Behind the spray of our mass spectrometer sits a removable shield at 4 kV. Design the plate that carries the shield, feeds it its voltage and shuts the wet spray space off from the cabinet.

The plate lies against a ceramic disc, 75.7 mm across, whose face is the datum. The floor of a plastic mount surrounds the disc, flush with it, inside a recess 90 mm across. A 76 × 2 mm rubber ring lies at the joint, in a seat 1.6 mm deep and 81 mm across. The plate must press this ring all round.

The shield has an M20 × 1 thread on a shank that reaches 8 mm back from its 52 mm flange. The flange must seat 9 mm in front of the datum. A coil spring, 5.5 mm across, brings the voltage to the plate's back, 33 mm from the axis. The ceramic has four M3 threads for the plate's screws, evenly spaced at 35 mm radius, the nearest ones 45° round from the spring. Nitrogen, and a glass tube with a 7.5 mm cap, pass through the middle. Chemists wipe the plate with water and isopropanol. Yearly quantity: 500.

Voltage, solvents and frequent wiping call for bare stainless 316. The plate is turned, then drilled, and electropolished so that salt wipes off.

The disc is 82 mm across and 3 mm thick. It covers the 81 mm seat, so the ring is squeezed from 2 to 1.6 mm, or 20%, and it stays 4 mm from the recess's wall.

In the middle a boss rises to 9 mm, the height at which the shield must seat. It is tapped M20 × 1 right through, so the 8 mm shank fits inside it and does not reach the ceramic. The 3 mm disc alone would hold only three turns of thread. The boss is 54 mm across at the top, enough for the 52 mm flange, and widens to 62 mm at its foot.

Four 3.4 mm holes at 35 mm radius take M3 screws into the ceramic. They lie inside the rubber ring, so these screws need seals under their heads. The back is flat for the contact spring.

CAD program (OpenSCAD, mm):

```openscad
// End plate.

$fn = 180;

INSULATOR_X = 330;
INSULATOR_T = 12;
PLATE_X = INSULATOR_X + INSULATOR_T;
PLATE_T = 3;
SHIELD_X = 351;

top = SHIELD_X - PLATE_X;
eps = 0.01;


module bolt_circle(radius, count, start = 45) {
    for (k = [0 : count - 1])
        rotate([0, 0, start + 360 * k / count])
            translate([radius, 0, 0])
                children();
}


difference() {
    rotate_extrude()
        polygon([[10, 0], [41, 0], [41, PLATE_T], [31, PLATE_T], [27, top], [10, top]]);

    bolt_circle(35, 4)
        translate([0, 0, -eps])
            cylinder(d = 3.4, h = PLATE_T + 2 * eps);
}
```
